Subject: 60-tooth wheel for the winch's worm drive, 1,000 a year.

The wheel turns the drum shaft with 1,750 N m at up to 14 rev/min, in oil, in short pulls. Datum is the worm's axis plane, plus toward the cover.

The worm is hardened steel, single-start and right-hand, 92 mm from the shaft. Its axial pitch is 7.87 mm, outside diameter 41.3, root diameter 30.05, pitch diameter 36.3; the thread is 3.2 mm thick there with 20 degree flanks. Allow 0.25 mm of backlash.

The shaft's seat is 32.06 mm, from −15 to +22. Four square keys, 8 x 8 x 36, are spaced evenly, centred at +4, and stand 4 mm out of the 32 mm shaft. Thrust faces stand at −15.1 and +23.4, and the wheel needs about half a millimetre between them. Away from the hub, housing bosses begin at −17.5 and cover ribs at +28.5. The wheel enters through a 158 mm mouth.

At the worm's pitch line the tooth load is 1,750 / 0.0739 = 23.7 kN, too much for point contact on one tooth. So the teeth are throated. They follow the worm for about 11.7 mm to each side, touch along a line and share the load over two or three teeth. Beyond that they are eased to let oil in. A worm-sized hob fed straight in cuts them. Alone it leaves the gaps 2.8 mm shallower at the faces than drawn, so the easing takes a second cut at each side: the same hob, moved about 8 mm toward that side and drawn back 2.4 mm, with the wheel turned to follow the thread.

Against a hardened worm I choose phosphor bronze, forged for strength. The face is 30 mm wide and the outside 157.4 mm, which just passes the mouth.

The hub fills the space between the thrust faces, from −15 to +23, so the keys bear over their full 36 mm. That gives 27 kN on each 36 x 4 mm face, or 190 MPa. The yield of the forging, taken as 400 MPa, is high for phosphor bronze and needs a certificate; a forged CuAl10Ni5Fe4 comes nearer to it. Keyways are broached through, 8.04 mm wide, in a 60 mm hub with a 32 mm bore for the press fit.

A 14 mm web joins hub and rim and saves bronze.

CAD program (build123d, mm):

```python
"""Worm wheel. Throated: each tooth wraps the worm and touches it along a line."""

from math import asin, atan2, copysign, cos, degrees, hypot, pi, radians, sin, tan
from build123d import *

def polar(r, angle):
    return r * cos(radians(angle)), r * sin(radians(angle))


STOCK = 2
LEAD_IN = 0.6
SHAFT_D = 32
WHEEL_KEY = (8, 8, 44, 4)
WORM_DROP = 92
WORM_MODULE, WHEEL_TEETH, FLANK_ANGLE, WORM_BACKLASH = 2.5, 60, 20, 0.25
WORM_D = 41.3
WORM_ROOT_GAP = 2.4  # a wide groove: the hard thread is thinned in favour of the bronze teeth
WORM_PITCH_D, WORM_ROOT_D, HOB_D = WORM_D - 2 * WORM_MODULE, WORM_D - 4.5 * WORM_MODULE, WORM_D + 0.5 * WORM_MODULE
LEAD_ANGLE = degrees(asin(WORM_MODULE / WORM_PITCH_D))
WORM_LEAD = pi * WORM_MODULE / cos(radians(LEAD_ANGLE))
WHEEL_PITCH_D, TOOTH_DEPTH = WHEEL_TEETH * WORM_LEAD / pi, 2.2 * WORM_MODULE
WHEEL_WRAP = 11.7  # the teeth follow the worm about this far to each side; beyond it they are eased, which lets the oil in
WHEEL_D, WHEEL_FACE, WHEEL_WEB, WHEEL_RIM_D, WHEEL_HUB_D, WHEEL_HUB = 157.4, 30, 14, 122, 60, (-15, 23)
WHEEL_KEY_PLAY = 0.04
BASE = (Align.CENTER, Align.CENTER, Align.MIN)
CUT = Mode.SUBTRACT


def rod(d, z0, z1, at=((0, 0),), mode=Mode.ADD):
    with Locations(*[(x, y, min(z0, z1)) for x, y in at]):
        Cylinder(d / 2, abs(z1 - z0), align=BASE, mode=mode)


def seat_profile(d, mouth, floor):
    """(diameter, z) along a bore with a 30 degree lead-in."""
    return [(d + 2 * LEAD_IN, mouth), (d, mouth + copysign(LEAD_IN / tan(radians(30)), floor - mouth)), (d, floor)]


def press_seat(d, mouth, floor, at=((0, 0),)):
    with Locations(*at):
        add(revolve(half_section((0, mouth), *seat_profile(d, mouth, floor), (0, floor)), Axis.Z, mode=Mode.PRIVATE), mode=CUT)


def half_section(*points):
    """A half section for revolving about Z, from (diameter, z) points."""
    with BuildSketch(Plane.XZ) as half:
        Polygon(*[(d / 2, z) for d, z in points])
    return half.sketch


def rims(shape, z):
    return shape.edges().filter_by_position(Axis.Z, z - 0.01, z + 0.01).filter_by(Plane.XY)


def keyway_top(key, shaft_d):
    return shaft_d / 2 + key[1] - key[3] + 0.3


def keyways(key, shaft_d, count=1, play=0):
    """Through keyways in a hub, the first toward +X."""
    with PolarLocations(0, count):
        Box(keyway_top(key, shaft_d), key[0] + play, 400, align=(Align.MIN, Align.CENTER, Align.CENTER), mode=CUT)


def wheel_forging():
    """Parted through the middle of the rim; the hub is longer toward the cover."""
    face, web, d = WHEEL_FACE / 2 + STOCK, WHEEL_WEB / 2, WHEEL_D + 2 * STOCK
    with BuildPart() as wheel:
        for side, hub in ((-1, STOCK - WHEEL_HUB[0]), (1, STOCK + WHEEL_HUB[1])):
            half = ((0, 0), (d + 2, 0), (d, face), (WHEEL_RIM_D + 4, face), (WHEEL_RIM_D, web), (WHEEL_HUB_D + 4, web), (WHEEL_HUB_D, hub), (0, hub))
            revolve(half_section(*[(across, side * z) for across, z in half]), Axis.Z)
            fillet(rims(wheel, side * web), 4)
    return wheel.part


def thread_half(r):
    """Half the thickness of the worm's thread at that radius, with its backlash."""
    return (WORM_LEAD - WORM_ROOT_GAP + WORM_BACKLASH) / 2 - (r - WORM_ROOT_D / 2) * tan(radians(FLANK_ANGLE))


def eased(z):
    """z itself in the middle of the face; toward the sides it levels off at WHEEL_WRAP."""
    return z / (1 + (z / WHEEL_WRAP) ** 8) ** (1 / 8)


def wheel_root(z):
    return WORM_DROP - (HOB_D ** 2 / 4 - eased(z) ** 2) ** 0.5


def wheel_flank(side, z, h):
    """Radius and angle of the wheel's point that the thread's flank touches, z beside the worm's axis and h above it."""
    r, rise, pitch = hypot(z, h), WORM_LEAD / 2 / pi, WHEEL_PITCH_D / 2
    along = rise * atan2(z, h) + side * thread_half(r)
    slope = rise * z / r ** 2 + side * tan(radians(FLANK_ANGLE)) * h / r
    touch = (h - WORM_DROP + pitch) / slope
    return hypot(WORM_DROP - h, touch), degrees(atan2(touch, WORM_DROP - h) - (touch - along) / pitch)


def wheel_section(z):
    """The teeth in the plane z, as a hob of the worm's size leaves them when it is sunk into the rim, but with their ends eased by a further cut."""
    root, cut, step, flanks = wheel_root(z), eased(z), 360 / WHEEL_TEETH, []
    top = min(root + TOOTH_DEPTH, WHEEL_D / 2)
    for side in (-1, 1):
        high, low = WORM_DROP - root - 0.4, WORM_DROP - top
        for _ in range(8):  # until the flank ends at the tooth's top
            low += 0.6 * (wheel_flank(side, cut, low)[0] - top)
        flanks.append([wheel_flank(side, cut, high + (low - high) * k / 3) for k in range(4)])
    (radius, corner), floor = flanks[0][-1], (flanks[0][0][1] + flanks[1][0][1]) / 2
    with BuildLine() as pitch:
        down, up = [Spline([polar(*point) for point in flank]) for flank in flanks]
        ThreePointArc(down @ 0, polar(root, floor), up @ 0)
        Line(up @ 1, polar(radius, corner + step))
    twist = LEAD_ANGLE * (z - cut) / root
    return Face(Wire([Pos(Z=z) * Rot(Z=(k + 0.5) * step + twist) * edge for k in range(WHEEL_TEETH) for edge in pitch.edges()]))


face, rim = WHEEL_FACE / 2, WHEEL_RIM_D + 8
with BuildPart() as teeth:
    loft([wheel_section(face * k / 4) for k in range(-4, 5)])
    Hole(rim / 2)
with BuildPart() as wheel:
    rod(rim, -face, face)
    rod(WHEEL_HUB_D + 20, *WHEEL_HUB)
    add(wheel_forging(), mode=Mode.INTERSECT)
    press_seat(SHAFT_D, *WHEEL_HUB)
    keyways(WHEEL_KEY, SHAFT_D, 4, WHEEL_KEY_PLAY)
    add(teeth)

result = wheel.part
```
